The last segment of a robot's thumb needs a soft gripping face over a touch sensor. Datum: the segment's hinge axis; z runs to the tip, and the gripping side is −y.

- The metal core is 12.4 mm wide, narrowing from z = 15.5 to 8.4 mm at its nose, z = 25.3. Its front face is at y = −4.2; below z = 8.5 it steps out round the hinge, to y = −5.5 from z = 7 down. A slot through it from front to back, from x = −2.7 to 0.95, ends at z = 9.9.
- A sensing film 0.2 mm thick lies on the front from z = 10.2 and over the nose, 10 mm wide tapering to 4.5 mm. Its tail leaves from the lower edge, into the core's slot.
- A hard shell covers the back and meets this part at y = 1.
- Round hinge caps, 11.6 mm across, stand at z = 0.
- The joint bends 90° toward the gripping side. The next segment's padding stays behind a 45° plane through the hinge.
- It presses with 25 N, often with the very nose, and must stay put by adhesive.
- Dry rooms; 300 a year.

NBR is chosen because it grips and takes glue. The shape curves both ways and is hollow, so it is pressed in a mould.

It is a cup round the core's front, sides and nose. Rubber is thickest over the core's front, up to about 5.4 mm, and about 3.8 mm at the nose and at the sides near the shell. It thins to about 2.1 mm over the core's long front edges. The outside is 20 mm wide and ends 29 mm from the hinge in a rounded dome, so a pinch that leans to the gripping side lands on rubber over the film. A push straight along z does so only if the shell's nose stands back: level with the rubber's, it would take most of the load, and the film would hardly feel it. The rubber gives some 1 to 1.5 mm under 25 N, so the shell's designer is asked to end its nose 2 mm short of the rubber's, at z = 27.2. It then stays at least 0.5 mm clear of what the thumb presses on, and has 1.9 mm over the core's nose for its wall. The program's dome for the shell has this length.

Inside, a pocket as deep as the film and 0.2 mm larger round its edge lets the pad lie flat on the core. A groove 3 mm wide gives the tail room.

The hinge end is cut back at 45°, so the two pads close on each other at 90° of bend without jamming. Notches of 6.05 mm radius clear the caps by 0.25 mm. Their straight edges lean 3°, where the mould's halves shut.

The part in CadQuery (millimetres):

```python
"""Thumb tip pad."""

import math
import cadquery as cq

INSIDE_R = 2.1  # inside corners that a 4 mm cutter leaves
TONGUE_W = 12.4
HUB_R = 5.5
SLOT_END = 7
CAP_D = 11.6
SHEET_T = 0.2
SHUT_DRAFT = 3  # of the notches' straight edges, where the mould's halves shut on each other
LENGTH, HALF, PAD, SCREW = 29.3, 10, 10.6, 12.5
START, WIDEST, SEAM, FRONT = 4.4, 8, 1, -4.2
FILM_START, FILM_HALF, FILM_PAST = 10.2, (5, 2), 0.8  # its lower edge, half its width there and 1 mm past the nose, and the y that it reaches to over the nose
FAR = 40
sin, cos, tan = (lambda a: math.sin(math.radians(a))), (lambda a: math.cos(math.radians(a))), (lambda a: math.tan(math.radians(a)))


def along_x(*corners):
    """A wide prism through corners (y, z)."""
    return cq.Workplane("YZ", origin=(-FAR, 0, 0)).polyline(corners).close().extrude(2 * FAR)


def edge_at(y, z):
    """Selects a wide prism's edge along x."""
    return cq.selectors.NearestToPointSelector((0, y, z))


def nose(end):
    return (FRONT, end - 6), (-1, end)


def tip_core(play=0):
    """The room for the end link, open to the back."""
    end, half, step = LENGTH - 4 + play, TONGUE_W / 2, SCREW + 3
    bend, tip = nose(end)
    side = (
        along_x((0, 0), (FAR, 0), (FAR, end), tip, bend, (FRONT, SLOT_END + 1.5), (-HUB_R, SLOT_END), (-HUB_R, 0))
        .edges(edge_at(FRONT, SLOT_END + 1.5)).fillet(INSIDE_R)
        .edges(edge_at(*bend)).fillet(4)
        .edges(edge_at(*tip)).fillet(1.5)
    )
    back = (
        cq.Workplane("XZ", origin=(0, FAR, 0))
        .polyline([(-half, -FAR), (half, -FAR), (half, step), (half - 2, end), (2 - half, end), (-half, step)])
        .close()
        .extrude(2 * FAR)
        .edges("|Y").edges(">>Z[1]").fillet(8)
        .edges("|Y and >Z").fillet(2.5)
    )
    return side.intersect(back)


def tip_film(margin):
    """The pocket in the pad for the tactile film that lies on an end link's front and over its nose."""
    end, (wide, narrow), start = LENGTH - 4, FILM_HALF, FILM_START - margin
    bend, tip = nose(end)
    layer = (
        cq.Workplane("YZ", origin=(-FAR, 0, 0))
        .polyline([(FRONT, 0), (FAR, 0), (FAR, end), tip, bend])
        .close()
        .offset2D(SHEET_T, "intersection")
        .extrude(2 * FAR)
        .edges(edge_at(*bend)).fillet(4 + SHEET_T)
        .edges(edge_at(*tip)).fillet(1.5 + SHEET_T)
    )
    wide, narrow = wide + margin, narrow + margin
    back = (
        cq.Workplane("XZ", origin=(0, FILM_PAST + margin, 0))
        .polyline([(-wide, start), (wide, start), (wide, SCREW + 3), (narrow, end + 1), (-narrow, end + 1), (-wide, SCREW + 3)])
        .close()
        .extrude(FAR)
    )
    return layer.intersect(back)


def cap_room():
    """The notch in the pad for a hinge's cap; it widens towards the back by the shut-offs' draft."""
    r, lean = CAP_D / 2 + 0.25, FAR * tan(SHUT_DRAFT)
    notch = along_x((0, -r), (FAR, -r - lean), (FAR, r + lean), (0, r))
    return notch.union(cq.Workplane("YZ", origin=(-FAR, 0, 0)).circle(r).extrude(2 * FAR))


def tip_dome():
    """A fingertip's pad, lofted through half sections that reach a little past the seam."""
    base, full, sections = SEAM + 0.5, 2.5, []
    rows = [(START - 3, 1), ((START + WIDEST - 3) / 2, 1)]
    rows += [(WIDEST + (LENGTH - WIDEST) * sin(a), cos(a)) for a in range(0, 88, 12)]
    for z, shrink in rows:
        half = HALF * shrink ** 0.58
        high = base - SEAM + PAD * shrink ** 0.75
        rim = [
            cq.Vector(
                half * math.copysign(abs(cos(a)) ** (2 / full), cos(a)) * (1 - 0.04 * sin(a) ** (2 / full)),
                base - high * abs(sin(a)) ** (2 / full),
                z,
            )
            for a in (0, 5, 16, 33, 55, 76, 90, 104, 125, 147, 164, 175, 180)
        ]
        rim[-1] = cq.Vector(-half, base, z)
        curve = cq.Edge.makeSpline(rim, parameters=list(range(len(rim))))
        sections.append(cq.Wire.assembleEdges([curve, cq.Edge.makeLine(rim[-1], rim[0])]))
    return cq.Workplane(obj=cq.Solid.makeLoft(sections))


outer = tip_dome().cut(
    along_x((-FAR, FAR + 0.4), (-HUB_R, HUB_R + 0.4), (FAR, 0), (FAR, -FAR), (-FAR, -FAR))
)

# room for the film's tail
tail = (
    cq.Workplane("XY", origin=(0, FRONT - 1.4, 0))
    .box(3, 1.4 - FRONT, FILM_START + 0.6, centered=(True, False, False))
)

# all that lies beyond the pad's rim
beyond = along_x((SEAM, -FAR), (FAR, -FAR), (FAR, 2 * FAR), (SEAM, 2 * FAR)).union(cap_room())

hollow = tip_core(0.1).union(tip_film(0.2)).union(tail).union(beyond)

result = outer.cut(hollow)
```
